The pointer of a 0 to 10 kPa gauge turns 270° on this shaft, driven 10:1 by a sector. Heights are from the rear plate's inner face.

- Bearings: 2 mm through the rear plate (-1.21 to 0), 2.5 mm through the front plate (6.5 to 7.71), which is fitted last, over the shaft.
- Sector: 120 teeth, module 0.3, 20°, profile shift -0.35, axis 19.8 mm away, face from 2.2 to 3.41 mm, with 0.3 mm of end shake.
- Hairspring collet: 3 mm bore, 1.6 mm high, middle at 4.6 mm. It gives up to 0.09 N mm.
- Pointer hub: a 1:20 taper, 2.25 mm at its back edge, height 8.73 mm, narrowing forward; then a 1.1 mm hole to its front at 13.53 mm. It is pushed on with 5 to 10 N and pulled off for calibration.

Friction counts: 4° of pointer is the whole permitted error. Runs dry, -60 to +60 °C. Annual quantity 8,000.

A 10:1 drive from 120 teeth needs a 12-tooth pinion. So few teeth would be undercut at 20°, so I shift the profile by +0.35, which matches the sector's -0.35 and keeps the 19.8 mm centres.

The pinion is 4.41 mm across and 2 mm wide. It overlaps the sector by 0.4 mm on each side, so end shake never uncovers a tooth. The shaft beside it is 3 mm behind and 3.025 mm in front, just below the 3.06 mm tooth roots, so the hob runs out freely. The front part is also the collet's press seat, and the pinion's end sets the collet's height.

Journals of 1.96 and 2.46 mm have 0.04 mm of play. The hub's taper stays under 2.3 mm, so the front plate passes over it. A 1 mm tip ends flush with the hub's front, where a puller can push. For this the taper is 2.25 mm at height 8.73 mm, the same as the hub's bore. With a press allowance of only 0.012 mm there, at 1:20 a push of 5 to 10 N would leave the hub 0.24 mm too far forward, and the tip as far inside it.

303 bar machines cleanly. Journals and pinion blank are turned in one chucking for a common axis, then the teeth are hobbed.

CAD program (CadQuery, mm):

```python
"""Pointer shaft."""

from math import acos, cos, degrees, pi, radians, sin, tan
import cadquery as cq

LAND_Z = 26.5
SEAT_Z = 13
DISH = 1.2
NIPPLE_H = 4.3
PAD_H = 2.5
LEAF_T = 0.46
PLATE_T = 1.21
PLATE_GAP = 6.5
BEARING_D, FRONT_BEARING_D = 2, 2.5
PLAY, END_SHAKE, TIGHT, LEAD_IN = 0.04, 0.3, 0.025, 0.1  # fits
ROCKER_TILT = 12
CRANK = 5
ARM = 6.5
BALL_D = 2.5
MODULE = 0.3
PINION_TEETH = 12
SHIFT, BACKLASH, PRESSURE_ANGLE = 0.35, 0.02, 20
SHAFT_D = 3
PINION_W = 2
SECTOR_T = 1.21
TIP_D = 1
HUB_Z = 36.9
HUB_L = 4.8
HUB_BORE, TAPER, HUB_GRIP, HUB_RESERVE = 2.25, 1 / 20, 2.8, 0.5  # self-holding taper, the same size on shaft and hub


def polar(r, angle):
    return r * cos(radians(angle)), r * sin(radians(angle))


CAPSULE_Z = SEAT_Z + NIPPLE_H + DISH
PAD_Z = CAPSULE_Z + DISH
ROCKER_Z = PAD_Z + PAD_H + BALL_D / 2 + CRANK * sin(radians(ROCKER_TILT))
REAR_Z = LAND_Z + LEAF_T
WORKS_Z = REAR_Z + PLATE_T
SECTOR_H = round(ROCKER_Z + ARM - SECTOR_T / 2 - WORKS_Z, 1)
PINION_H = SECTOR_H + (SECTOR_T - PINION_W) / 2
PINION_R = MODULE * (PINION_TEETH / 2 + 1 + SHIFT)


def turned(*outline):
    """A solid of revolution about Z, from the (diameter, z) corners of its outside."""
    points = [(0, outline[0][1]), *[(d / 2, z) for d, z in outline], (0, outline[-1][1])]
    return cq.Workplane("XZ").polyline(points).close().revolve(360, (0, 0, 0), (0, 1, 0))


def tooth_gap(teeth, shift):
    """The gap between two involute teeth, on +X."""
    pitch_r, alpha = MODULE * teeth / 2, radians(PRESSURE_ANGLE)
    base_r, root_r, top_r = pitch_r * cos(alpha), pitch_r + MODULE * (shift - 1.25), pitch_r + MODULE * (shift + 1.1)

    def flank(r):
        roll = acos(min(1, base_r / r))
        half = (pi / 2 - 2 * shift * tan(alpha) + BACKLASH / MODULE) / teeth
        return polar(r, degrees(half + tan(roll) - roll - tan(alpha) + alpha))

    return (
        cq.Workplane("XY")
        .moveTo(root_r, 0)
        .lineTo(*flank(root_r))
        .lineTo(*flank(base_r))
        .threePointArc(flank((base_r + top_r) / 2), flank(top_r))
        .lineTo(top_r, 0)
        .mirrorX()
    )


def stepped(start, *steps):
    """The corners of a shaft that begins at z = start and has each (diameter, z of its end) in turn."""
    corners = []
    for (d, end), (next_d, _) in zip(steps, [*steps[1:], (0, 0)]):
        corners += [(d, start), (d, end - 2 * LEAD_IN), (d - LEAD_IN, end)] if d - next_d > 0.5 else [(d, start), (d, end)]
        start = end
    return corners


SHAFT = stepped(-PLATE_T, (BEARING_D - PLAY, END_SHAKE / 2), (SHAFT_D, PINION_H), (2 * PINION_R, PINION_H + PINION_W),
                (SHAFT_D + TIGHT, PLATE_GAP - END_SHAKE / 2), (FRONT_BEARING_D - PLAY, PLATE_GAP + PLATE_T + END_SHAKE))
SHAFT += [(HUB_BORE - TAPER * z, HUB_Z - WORKS_Z + z) for z in (-HUB_RESERVE, HUB_GRIP)]
SHAFT += stepped(SHAFT[-1][1], (TIP_D, HUB_Z + HUB_L - WORKS_Z))

gap = tooth_gap(PINION_TEETH, SHIFT).extrude(PINION_W).translate((0, 0, PINION_H))
shaft = turned(*SHAFT)
for i in range(PINION_TEETH):
    shaft = shaft.cut(gap.rotate((0, 0, 0), (0, 0, 1), (i + 0.5) * 360 / PINION_TEETH))

result = shaft
```
